This is the outer arm of a folding drone, between the hinge and the motor pod. We need 800 a year.

Measure from the inner end. A hinge sleeve with a 38.1 mm bore grips the first 60 mm. A pod clamp with a 38 mm bore grips from 245 to 305 mm, where the arm ends. A 3.2 mm blind rivet enters from the side at 40 mm, and an M3 key screw from below at 279 mm. Each passes one wall only, and together they fix the motor upright.

The rotor's axis is at 291 mm and lifts with up to 165 N. Three leads run through the arm, coiled to about 29 mm across, and must slide as the arm folds. It flies in rain. Keep it light and stiff.

Both clamps want a plain 38 mm round, so this is drawn 6061-T6 tube, sawn to 305 mm, drilled in a jig, deburred and then anodised against the weather. The wall is the real choice. At the sleeve's mouth the rotor's lever is 231 mm, so the moment is 165 × 0.231 = 38 N m. With a 1.5 mm wall the section modulus is 1,510 mm³ and the stress 25 MPa, a tenth of the yield. The free length bends by about 0.3 mm under full thrust.

The 35 mm bore leaves room round the coiled leads. The rivet gets a 3.3 mm hole and the key screw a 3.1 mm one, a quarter turn apart and each through one wall. Left sharp, the sawn ends and the holes would chafe the leads as they slide, and a burr on the outside would catch in the sleeve, whose bore is only 0.1 mm wider than the tube. So both ends are broken by 0.3 mm, inside and out, and both holes are deburred on both sides, on the inside with a flap brush drawn through the bore. All this comes before anodising, so that the broken edges are coated too.

The part in CadQuery (millimetres):

```python
"""Arm tube. z runs outward from the inner end; as fitted, +x points down, and +y, the rivet's side, to the left as one looks outward."""

import cadquery as cq

HINGE_R, ROTOR_R = 430, 725
ARM_D, ARM_WALL = 38, 1.5
EDGE_BREAK = 0.3  # on both ends, inside for the leads and outside for the clamps
SLEEVE_FLOOR = 4
RIVET_X = 44
RIVET_HOLE = 3.3
TUBE_END = 14
POD_KEY_X = -12
TUBE_IN = HINGE_R + SLEEVE_FLOOR
TUBE_L = ROTOR_R + TUBE_END - TUBE_IN
AFT = "YZ"  # normal +x
RIGHT = "ZX"  # normal +y

ARM_TUBE_HOLES = [(RIVET_X - SLEEVE_FLOOR, RIGHT, RIVET_HOLE), (ROTOR_R + POD_KEY_X - TUBE_IN, AFT, 3.1)]

piece = (
    cq.Workplane("XY")
    .circle(ARM_D / 2)
    .circle(ARM_D / 2 - ARM_WALL)
    .extrude(TUBE_L)
    .edges("%CIRCLE")
    .chamfer(EDGE_BREAK)
)
for z, way, hole in ARM_TUBE_HOLES:  # deburred inside and out before anodising
    piece = piece.cut(cq.Workplane(way, origin=(0, 0, z)).circle(hole / 2).extrude(ARM_D))

result = piece
```
